In a servo motor, each phase current passes from the plug on top to a clip on a circuit board deep inside. One contact has to bridge the two. Heights are from the plug's pad.
- Top: the plug takes a 0.8 round pin; its face stops at 2.2. The earth pin reaches 6.2, and this contact must meet at least 0.5 later.
- Holder: a 0.9 hole from 2.2 above to 1.0 below the pad, in which epoxy fixes and seals the contact. Behind it a slot, 1.0 wide and 1.35 long, has its roof 1.9 below; it must take the upward push.
- Bottom: a spring clip, 3.75 further back, entered from above. Its throat is 10.4 below the pad and it ends at 11.7. It may stand 0.1 to one side.
- Current: 0.67 A steady, 2.8 A peak.
- 90,000 a year, three to a motor.

One cranked wire replaces pin, lead and two solder joints. Phosphor bronze is springy and conducts well enough: 2.8 A through 0.50 mm² is 5.6 A/mm², and only at peak. Gold plating keeps both ends clean.

The wire is 0.8 mm throughout, as the plug asks. It rises to 5.5, so earth meets 0.7 mm earlier. At 2.3 below the pad it runs 3.75 mm back. Bends of 1.2 mm radius on the centre line leave 1.35 mm straight between them, which lies against the slot's roof and takes the push.

The lower leg ends at 11.3, 0.9 mm past the clip's throat. From crank to throat it is 8.1 mm long, so a clip that stands 0.1 mm aside bends it with only about 1.3 N. Both ends are chamfered to enter easily.

CAD program (FreeCAD, mm):

```python
"""Power contact. The plug's pin above, and below a long springy leg that enters its clip on the star board"""

import math

import FreeCAD as App
import Part
from FreeCAD import Vector

POWER_Y = 23.4
POWER_PAD_TOP = 23
SHEET_T, SHEETS = 0.35, 39  # iron sheets of the motor's stator; the clip's board (STAR) stands behind their stack
STACK_Y = 11.75
STACK_L = SHEETS * SHEET_T
STACK_END = STACK_Y + STACK_L
INSULATOR_H = 2.9
STAR_T = 0.8
STAR_Y = STACK_END + INSULATOR_H
PHASE_STAND = 0.75
PHASE_Y = STAR_Y + STAR_T + PHASE_STAND
JAW_Z = 12.2
JAW_LIP = 0.5
PIN_H = 5.5
POWER_PIN_Y, CONTACT_RUN, CONTACT_BEND_R = 2.7, -2.3, 1.2
CONTACT_CRANK, CONTACT_END = PHASE_Y - POWER_Y - POWER_PIN_Y, JAW_Z - JAW_LIP - POWER_PAD_TOP
POWER_PIN_D = 0.8

r = CONTACT_BEND_R
k = r * (1 - math.sqrt(0.5))  # from a bend's corner to the middle of its arc, along y and z

top = Vector(0, 0, PIN_H)
bend1_start = Vector(0, 0, CONTACT_RUN + r)
bend1_mid = Vector(0, k, CONTACT_RUN + k)
bend1_end = Vector(0, r, CONTACT_RUN)
bend2_start = Vector(0, CONTACT_CRANK - r, CONTACT_RUN)
bend2_mid = Vector(0, CONTACT_CRANK - k, CONTACT_RUN - k)
bend2_end = Vector(0, CONTACT_CRANK, CONTACT_RUN - r)
bottom = Vector(0, CONTACT_CRANK, CONTACT_END)

path = Part.Wire([
    Part.LineSegment(top, bend1_start).toShape(),
    Part.Arc(bend1_start, bend1_mid, bend1_end).toShape(),
    Part.LineSegment(bend1_end, bend2_start).toShape(),
    Part.Arc(bend2_start, bend2_mid, bend2_end).toShape(),
    Part.LineSegment(bend2_end, bottom).toShape(),
])
profile = Part.Wire([Part.makeCircle(POWER_PIN_D / 2, top)])
contact = path.makePipeShell([profile], True, False)

ends = [e for e in contact.Edges
        if min(abs(e.CenterOfMass.z - PIN_H), abs(e.CenterOfMass.z - CONTACT_END)) < 1e-3]
contact = contact.makeChamfer(POWER_PIN_D / 4, ends)

result = contact
Part.show(result)
```
